A burette's valve block must swivel on its bottle through 360° and still seal. This ring joins the two; we make 2,000 a year.

Heights are from the bottle's rim, which is 30 mm inside and 42 mm outside. The block's spigot, threaded 26 x 1.5, comes down to 0.5 mm, and its shoulder is at 9 mm. In the shoulder are twelve holes, 2.1 mm wide and 3 mm deep, evenly spaced on a 30 mm circle. Two 2 mm pins, starting 0.5 mm up, go into opposite holes, so that the ring can't unscrew.

The bottle's screw cap pulls the ring down on the rim. Its ceiling is 43.4 mm across, with a throat 34.4 mm wide and 5.8 mm high, and it must turn without touching the block's shoulder. I estimate 1.2 N m at most between cap and ring, to be tested.

Reagent vapour and drips reach the ring: acids, alkali, iodine, bleach, ethanol. It is steamed at 121 °C.

The ring is both a seal and a bearing, so I turn it from PTFE rod. PTFE slides easily under the cap, beds down on the glass rim, and bears the reagents and steam.

A flange 42 mm across and 3 mm thick lies between rim and cap. With the cap's 5.8 mm throat above it, 9 - 3 - 5.8 = 0.2 mm is left below the block's shoulder, so the cap turns free. The hub is 34 mm across, at least 0.2 mm clear of the throat on each side. It is 9 mm high, so it tightens against the shoulder.

Two opposite holes run through the hub on the 30 mm circle, with 1 mm of wall on either side. They take a pin spanner first. The ring is then tightened to the next pair of holes in the block, never more than 30° away, and pinned. The holes are 1.95 mm, so they grip the 2 mm pins. At 1.2 N m each pin carries 1,200/30 = 40 N, or on average 40/(2 x 8.5) = 2.4 MPa on the ring's PTFE.

CAD program (OpenSCAD, mm):

```openscad
// Seal ring.

$fn = 96;

SEAL_R = 21;
SEAL_T = 3;
SEAL_HUB_R = 17;
SEAL_H = 9;
SPIGOT_D = 26;
LOCK_D = 2;
LOCK_R = 15;
LOCK_GRIP = 0.05;
SEAL_OUT = [
    [SEAL_R - 0.3, 0],
    [SEAL_R, 0.3],
    [SEAL_R, SEAL_T],
    [SEAL_HUB_R, SEAL_T],
    [SEAL_HUB_R, SEAL_H - 0.5],
    [SEAL_HUB_R - 0.5, SEAL_H]
];
eps = 0.01;

// A solid piece with this outside, from (r, z) points.
module rod(points) {
    rotate_extrude()
        polygon(concat(
            [[0, points[0][1]]],
            points,
            [[0, points[len(points) - 1][1]]]
        ));
}

// A hole up through the whole ring.
module hole(d) {
    translate([0, 0, -eps])
        cylinder(d = d, h = SEAL_H + 2 * eps);
}

difference() {
    rod(SEAL_OUT);
    hole(SPIGOT_D);
    for (a = [15, 195])  // take the pin spanner, then the lock pins
        rotate(a)
            translate([LOCK_R, 0, 0])
                hole(LOCK_D - LOCK_GRIP);
}
```
